The wall of a valve controller's enclosure, 400 a year, set over the motor on an actuator plate. Positions from the valve shaft's axis, heights from that plate.
- Flush with the plate: back at x −92 with 24 mm corners, sides at y ±55, then 35 mm corners to flanks 41 mm from the axis, their normals at ±56°.
- Front at x 47.5 with 14 mm corners. The plate runs on to x 67 there and carries air fittings, which begin at x 49.5.
- Inside: motor with encoder, 42 mm square at (−48, 0), up to 87; circuit board hung 7.6 below the lid; leads long enough to plug in before the lid closes.
- Base, 10 thick, screwed up from below, and lid, screwed down: both with M3 at (−74, ±49.5), (−4, ±46.5), (42.5, 0).
- The base ends at x −82.7 and has 15.6 mm notches in its flanks at (19.6, ±36.2). The case must close these down to the plate.
- Indoor use, IP20, up to 60 °C.

The same outline runs the full height, so an extruded profile fits: one die, then sawing, milling of both ends, drilling and tapping. Bending sheet to these corners would need a seam and separate screw blocks. The material is 6063-T6.

The wall is an even 2.5 mm. Five round ports of 4 mm radius grow from it at the screw positions, and each end is tapped M3, 9 deep, straight into the profile.

The length is 146 mm. That leaves about 51 mm between encoder and board for the leads to fold into.

At the lower end, 10 mm of the wall is milled away for the base. Three tabs remain: the back wall behind x −83, and one 15 mm tab on each flank. They fill the base's gaps with 0.3 mm of play and reach the plate, so the enclosure is closed all round.

The model, in CadQuery:

```python
"""Controller case."""

from math import acos, atan2, cos, hypot, radians, sin
import cadquery as cq

FLANK_ANGLE = 56
FLANK_OUT = 41


def flank(y, r):
    """The circle that touches the actuator's slanted flank."""
    return (FLANK_OUT - r - abs(y) * sin(radians(FLANK_ANGLE))) / cos(radians(FLANK_ANGLE)), y, r


def both_sides(half):
    return half + [(x, -y, *rest) for x, y, *rest in reversed(half)]


CASE = both_sides([(-68, -31, 24), flank(-20, 35), flank(-10, 14)])
BASE_H = 10
CASE_H = 146
CASE_WALL, PORT_R, TAB_W, TAB_AT, BACK_TAB_X = 2.5, 4, 15, -4, -83
CASE_SCREWS = [*both_sides([(-74, -49.5), (-4, -46.5)]), (42.5, 0)]


def belt(circles, grow=0):
    """The outline of a belt that runs anticlockwise round the circles."""
    spans = []
    for (x0, y0, r0), (x1, y1, r1) in zip(circles, circles[1:] + circles[:1]):
        angle = atan2(y1 - y0, x1 - x0) - acos((r0 - r1) / hypot(x1 - x0, y1 - y0))
        c, s = cos(angle), sin(angle)
        spans.append((
            (x0 + c * (r0 + grow), y0 + s * (r0 + grow)),
            (x1 + c * (r1 + grow), y1 + s * (r1 + grow)),
        ))
    outline = cq.Workplane("XY").moveTo(*spans[0][0])
    for (_, end), (onward, _) in zip(spans, spans[1:] + spans[:1]):
        outline = outline.lineTo(*end).tangentArcPoint(onward, relative=False)
    return outline.close()


def bores(level, places, d, depth):
    """Holes that go down from a height, or up if the depth is negative."""
    return cq.Workplane("XY", origin=(0, 0, level)).pushPoints(places).circle(d / 2).extrude(-depth)


def case_room():
    """The space inside the case, with the screw ports left standing."""
    wall = belt(CASE, -CASE_WALL)
    outline = wall.val()

    def at_port(edge):
        c = edge.Center()
        return outline.distance(edge) < 0.001 and any(
            abs(hypot(c.x - x, c.y - y) - PORT_R) < 0.001 for x, y in CASE_SCREWS
        )

    return (
        wall.extrude(CASE_H)
        .cut(bores(CASE_H, CASE_SCREWS, 2 * PORT_R, CASE_H))
        .edges("|Z").filter(at_port).fillet(1)
    )


def case_rebate():
    """What is cut from the case's lower end to leave its three tabs."""
    rebate = (
        cq.Workplane("XY")
        .box(150, 130, BASE_H, centered=(False, True, False))
        .translate((BACK_TAB_X, 0, 0))
    )
    for side in (1, -1):
        rebate = rebate.cut(
            cq.Workplane("XY")
            .box(36, TAB_W, BASE_H, centered=(True, True, False))
            .translate((FLANK_OUT, side * TAB_AT, 0))
            .rotate((0, 0, 0), (0, 0, 1), -side * FLANK_ANGLE)
        )
    return rebate


case = (
    belt(CASE).extrude(CASE_H)
    .cut(case_room())
    .cut(case_rebate())
    .cut(bores(CASE_H, CASE_SCREWS, 3, 9))
    .cut(bores(BASE_H, CASE_SCREWS, 3, -9))
)

result = case
```
